The deck closes the base of a bench plate washer at the front and on top, and keeps spilled wash liquid off the lift below. Heights are from the bench, y from the side plates' front edges, x from the middle.

Side plates: inner faces at x = ±86.58; open from 88 to 141 as far back as y = 136, and rising unbroken to as much as 249 behind that. M4 screws come through them at (y 14, height 47), (118, 74.2) and (270, 74.2). The floor's top is at 15.7. The side plates turn inward at the foot, and the inside of that bend reaches up to 17.92; the deck's side flanges mustn't go lower. The front face belongs at y = 3, the top face at 85.2. A bulkhead stands at y = 300.

Through the deck rises a carriage 124 wide, from y = 46 to 98, with a thin arm reaching y = 110. The plate carrier above comes down to 96.5. Behind, from y = 271, a valve manifold sits on the deck and may leak; that liquid mustn't run into the lift. A cable grommet for a 16 mm hole goes at (71, 260).

We build 300 washers a year, one deck in each.

Front and top are one folded sheet, so there is no seam where spills run. It is 1.52 mm 5052, laser cut, bent and powder coated.

- The opening is 140 wide and runs from y = 42 to 114. It clears the carriage by 8 mm at the sides and 4 mm in front, and the arm by 4 mm behind.
- The opening's rear edge is turned up 7 mm. A leak from the manifold meets this dam and runs round its ends. A 1.5 mm slit stays open at each end of the dam, and the opening's sides and front are flat, so part of the leak can still drop into the base. At the sides it falls at least 6 mm outside the carriage, onto the floor, which has drain holes; at the front it falls only 4 mm ahead of the carriage, and 2 mm ahead of the lift's fixed frame below, which begins at y = 44. That is less than a drop's width, so as drawn the front edge doesn't keep the lift dry: it must be turned up 7 mm too, like the dam. Then pour water behind the dam of the first deck, and see that the lift stays dry. The dam's top is at 92.2, 4.3 mm under the lowest carrier.
- Side flanges 18 mm deep, on front and top, carry pressed-in M4 nuts, so the side screws need no access from inside.
- The front's flanges run up past the top bend and close the corners. Slits of 0.8 mm free the bends from each other.
- The side flanges are bent first, then the front and the dam.
- The sheet ends 0.2 mm short of the bulkhead and 0.3 mm above the floor.

The model, in CadQuery:

```python
"""Deck."""

import cadquery as cq

CLINCH = {3: (4.2, 6.3, 1.5), 4: (5.4, 7.9, 2.0), 5: (6.4, 8.7, 2.0)}  # self-clinching nuts: shank, body, height
WIDTH, FOOT_H = 180, 10
SIDE_T = 3.42
SIDE_R = 4.5
X_IN = WIDTH / 2 - SIDE_T
FLOOR_Z = FOOT_H + SIDE_T
SHEET = 1.52
BEND_R = 2
FLANGE = 18
NUT_LINE = 11
INSET = 3
BEND = SHEET + BEND_R
WEB_X = X_IN - BEND
PANEL_BOTTOM, DECK_Z = 16, 85.2
SLIT = 0.8  # bend reliefs at the deck's front corners
OPENING_W, OPENING_Y = 140, (42, 114)
DAM_H = 7  # the opening's rear edge is turned up, so that spills pass beside the lift
BULKHEAD_Y = 300
PANEL_NUTS = [(INSET + NUT_LINE, 47), (118, DECK_Z - NUT_LINE), (270, DECK_Z - NUT_LINE)]  # y and z of the screws through the side plates
GROMMET_HOLE, HARNESS = 16, (71, 260)


def block(x0, x1, y0, y1, z0, z1):
    return cq.Workplane("XY").box(x1 - x0, y1 - y0, z1 - z0, centered=False).translate((x0, y0, z0))


def folded(plane, x, y, dx, dy):
    """The section of a bent sheet: its outer corner, and the signed lengths of its two legs."""
    sx, sy = (1 if dx > 0 else -1), (1 if dy > 0 else -1)
    return (
        plane.moveTo(x + dx, y)
        .lineTo(x + sx * BEND, y)
        .tangentArcPoint((x, y + sy * BEND), relative=False)
        .lineTo(x, y + dy)
        .lineTo(x + sx * SHEET, y + dy)
        .lineTo(x + sx * SHEET, y + sy * BEND)
        .tangentArcPoint((x + sx * BEND, y + sy * SHEET), relative=False)
        .lineTo(x + dx, y + sy * SHEET)
        .close()
    )


end, foot, relief = BULKHEAD_Y - 0.2, FLOOR_Z + SIDE_R, BEND + SLIT
inside, start = X_IN - SHEET - 0.2, INSET + FLANGE + SLIT
(front, dam), half = OPENING_Y, OPENING_W / 2

# front and top, with the bend between them
deck = folded(cq.Workplane("YZ"), INSET, DECK_Z, end - INSET, PANEL_BOTTOM - DECK_Z).extrude(WEB_X - SLIT, both=True)
deck = (
    deck.union(block(-WEB_X, WEB_X, INSET, INSET + SHEET, PANEL_BOTTOM, DECK_Z - relief))
    .union(block(-WEB_X, WEB_X, INSET + relief, end, DECK_Z - SHEET, DECK_Z))
    .union(block(-inside, inside, INSET + relief, start - SLIT, DECK_Z - SHEET, DECK_Z))
)

# reliefs at the front ends of the top's side bends
notch = block(WEB_X - 1, WEB_X, start - SLIT, start, DECK_Z - SHEET, DECK_Z)
deck = deck.cut(notch).cut(notch.mirror("YZ"))

# side flanges
front_flange = folded(
    cq.Workplane("XY").workplane(offset=foot), X_IN, INSET, -relief, FLANGE
).extrude(DECK_Z - 0.5 - foot)  # they run up past the top bend, and close the corners
top_flange = folded(
    cq.Workplane("XZ").workplane(offset=-end), X_IN, DECK_Z, -relief, -FLANGE
).extrude(end - start)
for flange in (front_flange, top_flange):
    deck = deck.union(flange).union(flange.mirror("YZ"))

# slits beside the top bend
slit = block(WEB_X - SLIT, WEB_X, INSET, INSET + relief, DECK_Z - relief, DECK_Z)
deck = deck.cut(slit).cut(slit.mirror("YZ"))

# opening and its dam
opening = block(-half, half, front, dam + relief, DECK_Z - SHEET, DECK_Z).edges("|Z and <Y").fillet(1)
deck = deck.cut(opening).union(
    folded(cq.Workplane("YZ"), dam, DECK_Z - SHEET, relief, SHEET + DAM_H).extrude(half - SHEET, both=True)
)

# harness grommet, and nuts in the side flanges
deck = deck.cut(
    cq.Workplane("XY").workplane(offset=DECK_Z).pushPoints([HARNESS]).circle(GROMMET_HOLE / 2).extrude(-SHEET)
)
deck = deck.cut(cq.Workplane("YZ").pushPoints(PANEL_NUTS).circle(CLINCH[4][0] / 2).extrude(X_IN, both=True))

result = deck
```
